A small oil-filled damper needs a top that closes its body and hangs it on a 3 mm steel pin; 80 a year. Along the damper's axis from the pin, the body's rim lies at 7.6 mm and its shoulder at 14.5 mm, with an M14 × 1 male thread between them. An O-ring of 9 mm bore and 2 mm cord lies on the rim. The pin is held at one end, in a bracket boss that reaches 4 mm below the pin's axis. Boss and pin head leave 6.4 mm between them for the eye, and a bracket arm passes 9.1 mm from the damper's axis. The damper swings on the pin as the wheel moves, and a hard bump pushes up through the cap with 165 N.

Eye, lid and thread share one axis, so I turn the cap from acetal bar, tap it M14 × 1, then mill two flats and drill the eye. Acetal slides well on a steel pin and is not harmed by damper oil.

The eye is 6 mm wide, which leaves 0.4 mm of side play, and its 3.1 mm hole lets it swing. Under 165 N the pin presses with 165 / (3 × 6) = 9 MPa.

The cap screws down until its skirt meets the body's shoulder. Its inner floor then stands 1.6 mm above the rim and squeezes the 2 mm O-ring by a fifth, however hard it is tightened.

The outside is 17 mm across. That leaves 1.5 mm of wall over the thread and 0.6 mm to the bracket arm.

The part in CadQuery (millimetres):

```python
"""Damper cap, drawn upside down: the pin lies along y through the origin, and z points down the damper's axis to the body."""

import cadquery as cq

EYE_W = 6
CAP_TOP = 4.4
BODY_TOP = 7.6
FLANGE = 14.5

ROD_HOLE = 3.1
CAP_D = 17
EYE_D = 8
CAP_FLOOR = BODY_TOP - 1.6  # squeezes a 2 mm O-ring by a fifth on the body's rim

cap = (
    cq.Workplane("XZ")
    .moveTo(0, -EYE_D / 2)
    .lineTo(1, -EYE_D / 2)
    .tangentArcPoint((EYE_D / 2, 1 - EYE_D / 2 + 2), relative=False)
    .lineTo(EYE_D / 2, CAP_TOP)
    .lineTo(CAP_D / 2 - 1, CAP_TOP)
    .lineTo(CAP_D / 2, CAP_TOP + 1)
    .lineTo(CAP_D / 2, FLANGE)
    .lineTo(0, FLANGE)
    .close()
    .revolve(360, (0, 0, 0), (0, 1, 0))
)

cheeks = (
    cq.Workplane("XY", origin=(0, 0, -5))
    .rarray(1, EYE_W / 2 + 5, 1, 2)
    .rect(10, 5 - EYE_W / 2)
    .extrude(CAP_TOP + 5)
)
rod_hole = cq.Workplane("XZ").circle(ROD_HOLE / 2).extrude(5, both=True)

result = (
    cap.cut(cheeks)
    .cut(rod_hole)
    .copyWorkplane(cq.Workplane("XY", origin=(0, 0, FLANGE)))
    .cboreHole(13, 14, FLANGE - BODY_TOP, depth=FLANGE - CAP_FLOOR)
)
```
